Design the small gear that takes torque from a brass wheel and drives the next gear in a servo.

1. It turns on a fixed steel pin, 2 mm across, at up to about 3,200 rpm in grease.
2. Heights start at the brass thrust face it stands on. Another gear turns above it, with its underside at 3.7 mm.
3. The brass wheel lies at 0.1 to 1.3 mm and must be fast on this part. Its hole can be shaped to suit. Torque at stall is 61 mN m.
4. The driven wheel is hard steel: 49 teeth, module 0.3, 20 degrees, shift -0.4, 15.06 mm across, teeth cut 0.05 mm thin. It lies at 1.7 to 3.3 mm, on an axis 9 mm away.
5. That distance can come out 0.09 mm short; the pair must still turn.
6. Yearly need: 100,000.

At 9 mm centres a 49-tooth wheel leaves 11 teeth here. The shift is +0.4; 0.36 is enough to avoid undercut. The force is 61 mN m / 1.65 mm = 37 N against hard steel, so this is 16MnCr5, hobbed and case-hardened.

The teeth run the full 3.65 mm. Over the lowest 1.3 mm their tips are reduced to 3.6 mm, and this toothed spigot is pressed into a matching hole in the wheel. The teeth take the torque and the press only holds the wheel in place. The end is coned to 3.0 mm to find the hole, and the full teeth above form a shoulder.

The spigot ends 0.1 mm below the wheel, so steel rather than the wheel's face runs on the thrust face.

The root is 1.35 modules deep, which leaves 0.105 mm under the wheel's tips for short centres. Between root and the 2.02 mm bore 0.35 mm of steel remains.

CAD program (build123d, mm):

```python
"""First pinion."""

import math
from collections import namedtuple
from build123d import *

EDGE = 0.2
RUNNING = 0.02
PRESSURE_ANGLE, BACKLASH, ROOT_ROUND = 20, 0.02, 0.2
DEDENDUM, DEEP_ROOT = 1.25, 1.35  # of the wheels; of the pinions, so that their wheels' tips don't bottom on short centres
Gear = namedtuple("Gear", "module teeth shift topping backlash dedendum", defaults=[0, BACKLASH, DEDENDUM])  # shift, topping and dedendum in modules
PINION_1 = Gear(0.3, 11, 0.4, 0.05, dedendum=DEEP_ROOT)
WHEEL_1_B = 1.2
Z_GEAR_1 = 25
Z_GEAR_3 = 28.7
PROUD = 0.1
GREASE_GAP = 0.05
SPIGOT_D = 3.6
SPIGOT_NOSE = 3
BREAK = 0.1  # edge break on small turned parts
Pin = namedtuple("Pin", "d length bush boss")  # a gear pin, the outside of its bush and that bush's boss
CENTRE_PIN = Pin(2, 13.8, 6, 9)


def polar(r, angle):
    return r * math.cos(angle), r * math.sin(angle)


def half_section(points):
    """A section of (radius, height) points, to be revolved about z."""
    with BuildSketch(Plane.XZ) as sketch:
        with BuildLine():
            Polyline(*points, close=True)
        make_face()
    return sketch.sketch


def tip_radius(gear):
    return gear.module * (gear.teeth / 2 + 1 + gear.shift - gear.topping)


def root_radius(gear):
    return gear.module * (gear.teeth / 2 - gear.dedendum + gear.shift)


def flank(gear, top, play=0):
    """(radius, angle) along the involute flank on the +y side of the tooth along +x, from the root's rounding to radius top; play thickens the tooth."""
    alpha, pitch = math.radians(PRESSURE_ANGLE), gear.module * gear.teeth / 2
    base, foot = pitch * math.cos(alpha), root_radius(gear) + ROOT_ROUND * gear.module
    thickness = gear.module * (math.pi / 2 + 2 * gear.shift * math.tan(alpha)) - gear.backlash + play
    at_base = thickness / (2 * pitch) + math.tan(alpha) - alpha
    radii = [foot + (top - foot) * k / 5 for k in range(6)]
    rolls = [math.sqrt(max((r / base) ** 2 - 1, 0)) for r in radii]
    return [(r, at_base - t + math.atan(t)) for r, t in zip(radii, rolls)]


def tooth_gaps(gear, play=0):
    """All the spaces between the teeth; a tooth lies along +x."""
    step = 2 * math.pi / gear.teeth
    side = flank(gear, tip_radius(gear) + gear.module / 20, play)
    near, far = [polar(r, a) for r, a in side], [polar(r, step - a) for r, a in side]
    with BuildSketch() as gap:
        with BuildLine():
            Spline(*near)
            Polyline(near[-1], polar(tip_radius(gear) + gear.module, step / 2), far[-1])
            Spline(*far)
            ThreePointArc(near[0], polar(root_radius(gear), step / 2), far[0])
        make_face()
    with BuildSketch() as gaps:
        with PolarLocations(0, gear.teeth):
            add(gap.sketch)
    return gaps.sketch


def bored(profile, bore, mouth=EDGE):
    """A section closed by a through bore with a lead-in at both mouths."""
    length = profile[-1][1]
    return profile + [(bore / 2 + mouth, length), (bore / 2, length - mouth), (bore / 2, mouth), (bore / 2 + mouth, 0)]


def first_pinion_profile(stock=0):
    """Outside of its blank, from the spigot's end upward; stock is left on the spigot for grinding."""
    tip, nose, spigot = tip_radius(PINION_1), SPIGOT_NOSE / 2, SPIGOT_D / 2 + stock
    length, spigot_l = Z_GEAR_3 - GREASE_GAP - Z_GEAR_1, WHEEL_1_B + PROUD
    return [(nose, 0), (spigot, spigot - nose), (spigot, spigot_l), (tip, spigot_l), (tip, length - BREAK), (tip - BREAK, length)]


gear = PINION_1
profile = first_pinion_profile()
bore = CENTRE_PIN.d + RUNNING
mouth = EDGE

with BuildPart() as part:
    revolve(half_section(bored(profile, bore, mouth)), Axis.Z)
    extrude(tooth_gaps(gear), profile[-1][1], mode=Mode.SUBTRACT)

result = part.part
```
